A robotic mower should go home when it rains. It notices by the current between two wet electrodes on top of its tail. This is the body that holds them.

Heights are from the floor of a round well in the shell:
- the well is 29.6 mm across and, as the tail slopes, 3 to 6 mm deep, with an 18 mm hole through its 3 mm floor;
- two stainless electrodes stand upright, 8 mm apart, with 2.5 mm stems 9 mm long and heads 4.2 mm across and 1.4 mm high;
- a 1.3 mm wire joins the lower end of each stem.

It should respond to light rain, and not to water that runs along the shell. No water may reach the wires or get through the hole. There is 10 mm free below the well's floor. It sits in full sun, and 20,000 are needed a year.

Light rain has to bridge the electrodes, so the top is a small dish, 16 mm across its floor and 1.2 mm deep, that holds the first drops between the heads. Its rim stands at 6.6 mm, above the shell round it, so water running along the shell stays out. The price is that the dish dries slowly and keeps the mower home a little longer.

The stems pass through 2.6 mm holes in a 3 mm floor. Below it, a tube 17.8 mm across fits the shell's hole and reaches 5 mm down. The stems end inside it at −3.6 mm, so the tube can be filled with resin over both joints. That seals wires and holes at once.

The 29 mm cap is glued down round the hole. Its underside is cored out between rim and tube, which keeps the walls near 2 to 3 mm. ASA suits the sun, and the round shape moulds between two plain halves.

The part in CadQuery (millimetres):

```python
"""Rain sensor."""

import cadquery as cq

RAIN_D = 29
RAIN_PINS = [(4, 0), (-4, 0)]

r = RAIN_D / 2
body = (
    cq.Workplane("XZ")
    .polyline([(0, 5.4), (8, 5.4), (9.5, 6.6), (r - 1, 6.6), (r - 0.2, 5.8), (r, 0), (r - 2, 0), (r - 2.2, 4), (9.3, 4), (8.95, 0), (8.9, -4.4), (8.5, -5), (7.2, -5), (7, 2.4), (0, 2.4)])
    .close()
    .revolve(360, (0, 0, 0), (0, 1, 0))
)
pins = cq.Workplane("XY", origin=(0, 0, 2)).pushPoints(RAIN_PINS).circle(2.6 / 2).extrude(4)

result = body.cut(pins)
```
